We need the piece that carries three water cylinders above the knuckles of a wearable toy hand. Datum: the cylinders' common pivot line at the middle one, x toward the wrist, heights from the tops of two frame posts.

- Posts: flat tops from x −12.7 to 6.3 and from 31 to 43.5 mm either side of the middle, each with a 1.7 mm pilot hole at x −3.5, 38 mm out.
- Between the posts, levers swing up to 0.5 mm below their tops.
- Cylinders: 21 mm apart, pivots 11.5 mm up. Each head is 16.4 mm wide and reaches 7 mm below its pivot. It has a blind 4.25 mm eye, 6 mm deep, in each side, open below; it is pressed on from above and swings 2°.
- A cap covers each pilot hole. It has two 3 mm pegs, 1.9 mm long, 6.5 mm before and behind the hole.

Each cylinder thrusts forward with up to 45 N. Indoor use, 100,000 a year.

Three cylinders can thrust together, 135 N at 11.5 mm above the posts, so one stiff piece spans both. It is moulded in ABS. The floor is 3.6 mm thick between the posts, stays above their tops and so clears the levers. It thins to 2 mm at the ears, where the caps sit.

Each cylinder hangs between two walls on 4 mm stub pins that end 4.2 mm from its middle. A pin takes 22.5 N about 2.6 mm from its root: 58 N mm over 6.3 mm³, or 9 MPa. Windows in the floor let the mould form the pins' undersides, so no side core is needed. The walls between neighbours are 4.3 mm thick and slotted against sink marks. Slots that end 5 mm above the posts' tops would leave 10 mm of solid wall, about 4 mm thick, which would sink. A single slot 13 mm deep would need a core blade that thins to 0.8 mm, and the melt could bend it. So one slot runs 7 mm up from below and another 6 mm down from above, with a 2 mm web between them. They leave about 1.3 mm of wall on each side at the pins. Half of a pin's moment goes each way along this wall: even in a strip only as high as the pin, 29 N mm over 4 × 1.3² / 6 = 1.1 mm³ makes 26 MPa, and ABS yields at about 40 MPa.

One screw in each ear holds it. The thrust tips the bridge on the posts' front edge, 9.2 mm ahead of the screws: 135 × 11.5 / 9.2 / 2 = 84 N a screw. Ribbed sockets beside each screw grip the caps' pegs.

The part in CadQuery (millimetres):

```python
"""Bridge. Carries the three masters, the brief's water cylinders, on stub pins.

The middle cylinder's pivot, the brief's datum, lies at x = 52, z = 97.5, and the posts' tops at z = 86.
"""

import cadquery as cq

DRAFT = 1.0  # on every deep wall
GAP = 0.3  # between faces that pass each other
CRUSH, SNUG = 0.2, 0.02  # a pressed peg is this much larger than its socket's ribs, and than its wall
PIN, SMALL_PIN = 4.0, 3.0
CLEAR = 2.5
LANE = 21  # from one finger's drive to the next
LANES = (-LANE, 0, LANE)
POST_TOP = 86
BRIDGE_SCREW = (48.5, 38)
MASTER_AT = (52, 97.5)
HEAD_HALF = 8.2


def symmetric(*corners):
    """The closed outline whose upper half these corners give."""
    return [*corners, *((x, -y) for x, y in corners[::-1])]


def socket(d, height):
    """A socket for a pressed peg: its wall only just touches, and the peg crushes four fine ribs."""
    body = cq.Workplane("XY").circle((d - SNUG) / 2).extrude(height)
    rib = cq.Workplane("XY").polyline(symmetric(((d - CRUSH) / 2, 0.05), (d / 2 + 0.15, 0.3))).close().extrude(height)
    for k in range(4):
        body = body.cut(rib.rotate((0, 0, 0), (0, 0, 1), 45 + 90 * k))
    return body


def block(x0, x1, y0, y1, start, end):
    """A rectangular block that narrows from start to end by the draft."""
    return (
        cq.Workplane("XY", origin=((x0 + x1) / 2, (y0 + y1) / 2, start))
        .rect(abs(x1 - x0), abs(y1 - y0))
        .extrude(end - start, taper=DRAFT)
    )


(x, z), floor = MASTER_AT, POST_TOP + 2
cheek_y = HEAD_HALF + GAP

# the floor: a tab for the screw and pegs at each end, and the span between them
bridge = (
    cq.Workplane("XY", origin=(0, 0, POST_TOP))
    .moveTo(45, 27)
    .lineTo(59, 27)
    .lineTo(59, 42)
    .tangentArcPoint((57, 44), relative=False)
    .lineTo(40, 44)
    .tangentArcPoint((38, 42), relative=False)
    .lineTo(38, 31)
    .close()
    .extrude(floor - POST_TOP, taper=DRAFT)
    .mirror("XZ", union=True)
)
span = (
    cq.Workplane("XY", origin=(0, 0, POST_TOP))
    .polyline(symmetric((41.5, 33), (55, 33), (63, 29)))
    .close()
    .extrude(floor - POST_TOP, taper=DRAFT)
)
bridge = bridge.union(span)

# the thicker middle of the span
for corners in (
    ((42, 28.8), (43.5, 31.3), (58.4, 31.3), (59.4, 27.8)),
    ((45, 28), (57.625, 31.1), (62.5, 28.6)),
):
    bridge = bridge.union(
        cq.Workplane("XY", origin=(0, 0, POST_TOP + 0.2))
        .polyline(symmetric(*corners))
        .close()
        .extrude(floor + 1.6 - (POST_TOP + 0.2), taper=DRAFT)
    )

peg_socket = socket(SMALL_PIN, 4)
for way in (1, -1):
    bridge = bridge.union(
        block(x - 5, x + 8, way * (cheek_y - 0.15), way * (LANE - cheek_y + 0.15), floor - 0.5, z + 3.5)
    )
    # two short slots, from below and from above, keep the wall from sinking; a web stays between them, just under the pins
    slot = (x - 3.4, x + 6.4, way * (LANE / 2 - 0.65), way * (LANE / 2 + 0.65))
    bridge = bridge.cut(block(*slot, POST_TOP - 0.2, floor + 5))
    bridge = bridge.cut(block(*slot, z + 3.6, floor + 7))
    bridge = bridge.union(
        block(x - 5, x + 6.5, way * (LANE + cheek_y - 0.15), way * (LANE + cheek_y + 1.9), floor - 0.5, z + 3)
    )
    bridge = bridge.union(
        block(42.6, x - 4.8, way * (LANE / 2 - 1.7), way * (LANE / 2 + 1.7), floor, floor + 3.5)
    )
    bridge = bridge.cut(
        cq.Workplane("XY", origin=(BRIDGE_SCREW[0], way * BRIDGE_SCREW[1], POST_TOP - 1))
        .circle(CLEAR / 2)
        .extrude(4)
    )
    for dx in (-6.5, 6.5):
        bridge = bridge.cut(peg_socket.translate((BRIDGE_SCREW[0] + dx, way * BRIDGE_SCREW[1], POST_TOP - 1)))

for y in LANES:
    bridge = bridge.cut(
        block(x - 2.6, x + 2.6, y - cheek_y - 0.3, y + cheek_y + 0.3, POST_TOP - 0.1, z)
    )
    for way in (1, -1):
        bridge = bridge.union(
            cq.Workplane("XZ", origin=(x, y + way * 4.2, z))
            .circle(PIN / 2)
            .extrude(-way * (cheek_y + 0.8 - 4.2))
        )

result = bridge
```
